In a gas-line joint that squeezes a metal gasket, this hollow nut slides over a gland's 8.9 mm shank before welding and pushes squarely on the back of its 12.65 mm collar, which has a fillet of up to 0.2 mm at the shank. Measured back from that collar face, a silver-plated 9/16-18 UNF right-hand female nut covers the first 7.2 mm when tight, a 5/8 inch open spanner with 6 mm jaws grips from 10.9 mm, and everything must end by 20 mm, with the rear able to run up to a weld bead. It must take 9.7 kN of thrust and 20 N m from the spanner without setting, work in cleanroom air from −20 to 537 °C without grease or loose particles, and be made 100,000 times a year.

The thrust lands on a narrow ring, so that ring decides the material. Between 12.2 mm, inside the collar's edge, and a 9.7 mm mouth that clears the fillet, it has 43.0 mm² and bears 226 MPa. Annealed 316 yields at 205 MPa; strain-hardened 316 at 515 MPa holds. Strength at 537 °C still needs a test.

The nut is turned from drawn 5/8 inch hexagon bar, so the flats need no milling. Drive face, 9.1 mm bore and thread are cut in one chucking to stay square and concentric.

Full thread crests stop 7.15 mm from the front, where the female nut ends. Behind them a 12.1 mm neck, below the 12.5 mm thread root, lets the tool run out; the spanner's torque puts 85 MPa of shear in it. The 7.1 mm hexagon keeps 6.4 mm of full corner for the jaws and brings the length to 18 mm. A 12 mm rear countersink makes room for the weld bead. Tumbling takes off the burrs, and the passivated surface has no plating to shed.

The model, in CadQuery:

```python
"""Male nut. Axis along z, rear face at z = 0, drive face at z = LENGTH."""

from math import ceil, cos, radians, tan
import cadquery as cq

LENGTH = 18
HEX_FLATS = 25.4 * 5 / 8  # drawn bar, for a 5/8 inch spanner
HEX_FROM_BEAD = 15.7  # face seal 1/4 male, with its gland in place
HEX_FACE_D = 15.7  # flat ring on each side of the head
HEX_ANGLE = 15  # turned corners
CREST_D = 14.2
PITCH = 1.411
THREAD_ANGLE = 60
ROOT_D = 12.5
ROOT_FLAT = 0.25  # pitch diameter 13.29; class 2A is 13.22 to 13.33
THREAD_LENGTH = 8.2  # with both 45 degree chamfers
FACE_D = 12.2  # drive face, bears on the gland's collar of 12.65
BEAD_AHEAD = 4.8  # the gland's bead lies this far before the drive face
NECK_D = 12.1  # under the thread's root
NECK_FILLET = 0.5
BORE_D = 9.1  # slides on the gland shank of face seal 1/4, 8.9
MOUTH_D = 9.7  # clears the fillet behind the gland's collar
SINK_D = 12  # 90 degree rear countersink, clears a weld bead or a bend
HEX_LENGTH = BEAD_AHEAD + LENGTH - HEX_FROM_BEAD
HEX_CORNERS = HEX_FLATS / cos(radians(30))
HEX_CHAMFER = (HEX_CORNERS - HEX_FACE_D) / 2 * tan(radians(HEX_ANGLE))
NECK_END = LENGTH - THREAD_LENGTH


def thread_groove():
    """One turn of the vee groove, reaching just past the crest."""
    root, top = ROOT_D / 2, CREST_D / 2 + 0.05
    half = ROOT_FLAT / 2 + (top - root) * tan(radians(THREAD_ANGLE / 2))
    helix = cq.Workplane(obj=cq.Wire.makeHelix(PITCH, PITCH, root))
    return (
        cq.Workplane("XZ")
        .polyline([(root, -ROOT_FLAT / 2), (top, -half), (top, half), (root, ROOT_FLAT / 2)])
        .close()
        .sweep(helix, isFrenet=True)
    )


# Turned outline: head, neck and thread
nut = (
    cq.Workplane("XZ")
    .polyline(
        [
            (0, 0),
            (HEX_FACE_D / 2, 0),
            (HEX_CORNERS / 2, HEX_CHAMFER),
            (HEX_CORNERS / 2, HEX_LENGTH - HEX_CHAMFER),
            (HEX_FACE_D / 2, HEX_LENGTH),
            (NECK_D / 2, HEX_LENGTH),
            (NECK_D / 2, NECK_END),
            (CREST_D / 2, NECK_END + (CREST_D - NECK_D) / 2),
            (CREST_D / 2, LENGTH - (CREST_D - FACE_D) / 2),
            (FACE_D / 2, LENGTH),
            (0, LENGTH),
        ]
    )
    .close()
    .revolve(360, (0, 0, 0), (0, 1, 0))
    .edges(cq.selectors.RadiusNthSelector(0))  # both ends of the neck
    .fillet(NECK_FILLET)
)

# Thread, running out into the neck
groove = thread_groove().val()
turns = range(ceil(THREAD_LENGTH / PITCH) + 1)
thread = (
    cq.Workplane("XY")
    .pushPoints([(0, 0, LENGTH - turn * PITCH) for turn in turns])
    .eachpoint(lambda loc: groove.moved(loc))
)
nut = nut.cut(thread)

# Spanner flats
nut = nut.intersect(cq.Workplane("XY").polygon(6, HEX_CORNERS).extrude(LENGTH))

# Through bore, chamfered at the drive face and countersunk at the rear
nut = (
    nut.copyWorkplane(cq.Workplane("XY", origin=(0, 0, LENGTH)))
    .cskHole(BORE_D, MOUTH_D, 90)
    .copyWorkplane(cq.Workplane("YX"))
    .cskHole(BORE_D, SINK_D, 90)
)

result = nut
```
